A soft cuff ties a patient's thigh to a powered leg brace. Its two wings cross in front of the thigh, and this part closes them.

- Wings: padded fabric, 4 mm thick and 75 mm high. In front they run flat for 37 mm, then turn round the thigh on a 65 mm radius.
- The outer wing ends at the middle of the flat. The part is attached to its inner face.
- The inner wing slides underneath. Its outside carries loop tape, 50 mm high and 1.5 mm thick when closed, along its whole length. The hook half, just as high, is sewn on the inner face of this part, where it reaches past the outer wing.
- Thigh girths from 390 to 520 mm, set by one hand without tools.
- Pull along the part: 150 N.
- Next to clothing; no hard edges.
- 200 a year.

The outer wing stops at the middle, so the closure has to bridge from it to the inner wing. I cut a strip of 3 mm fabric by laser and shape it over a form, so that it lies round the thigh without springing open.

It is 64 mm high. That covers the 50 mm tape with 7 mm to spare at each edge, and stays inside the 75 mm cuff.

About 73 mm is sewn inside the outer wing: half the flat and 50° of the bend. The other 86 mm reaches across and 50° round the far bend, on a 70 mm radius that allows for the wing and tape beneath. There it hooks on anywhere along the loop tape, so one size serves the whole range. The hooked area is about 86 × 50 mm, so 150 N loads it with 0.035 N/mm² in shear.

The part in CadQuery (millimetres):

```python
"""Cuff flap. Sewn inside the outer wing, and hooked on the inner one."""

import math
import cadquery as cq

TAPE_T = 1.5  # hook and loop, closed
CUFF_T = 4
CUFF_X = (11, 178)
CUFF_FRONT = -85
CUFF_R = 65
FLAP_T = 3
FLAP_W = 64
FLAP_WRAP = 50
SEWN_END = 1
HOOKED_END = 6

CUFF_FLAT, CUFF_LAYERS = CUFF_X[1] - CUFF_X[0] - 2 * CUFF_R, CUFF_T + TAPE_T + FLAP_T
FLAP_Y = CUFF_FRONT + (CUFF_T + FLAP_T - CUFF_LAYERS) / 2
SEWN_R = CUFF_R - (CUFF_T + FLAP_T) / 2
HOOKED_R = CUFF_R + (CUFF_T + FLAP_T) / 2 + TAPE_T


def polar(radius, angle):
    return radius * math.cos(math.radians(angle)), radius * math.sin(math.radians(angle))


def bend(x, middle_r, aside, wrap, end):
    """One side of a bend that starts at x: its start, crown and finish, and the end of the straight after it."""
    y = FLAP_Y + middle_r
    points = []
    for angle in (270, 270 + wrap / 2, 270 + wrap):
        dx, dy = polar(middle_r + aside, angle)
        points.append((x + dx, y + dy))
    dx, dy = polar(end, 270 + wrap + math.copysign(90, wrap))
    return points + [(points[-1][0] + dx, points[-1][1] + dy)]


sewn_x, hooked_x = CUFF_X[0] + CUFF_R, CUFF_X[1] - CUFF_R
sewn_out, sewn_in = [bend(sewn_x, SEWN_R, s, -FLAP_WRAP, SEWN_END) for s in (FLAP_T / 2, -FLAP_T / 2)]
hooked_out, hooked_in = [bend(hooked_x, HOOKED_R, s, FLAP_WRAP, HOOKED_END) for s in (FLAP_T / 2, -FLAP_T / 2)]

result = (
    cq.Workplane("XY")
    .moveTo(*sewn_out[3])
    .lineTo(*sewn_out[2])
    .threePointArc(sewn_out[1], sewn_out[0])
    .lineTo(*hooked_out[0])
    .threePointArc(hooked_out[1], hooked_out[2])
    .lineTo(*hooked_out[3])
    .lineTo(*hooked_in[3])
    .lineTo(*hooked_in[2])
    .threePointArc(hooked_in[1], hooked_in[0])
    .lineTo(*sewn_in[0])
    .threePointArc(sewn_in[1], sewn_in[2])
    .lineTo(*sewn_in[3])
    .close()
    .extrude(FLAP_W / 2, both=True)
)
```
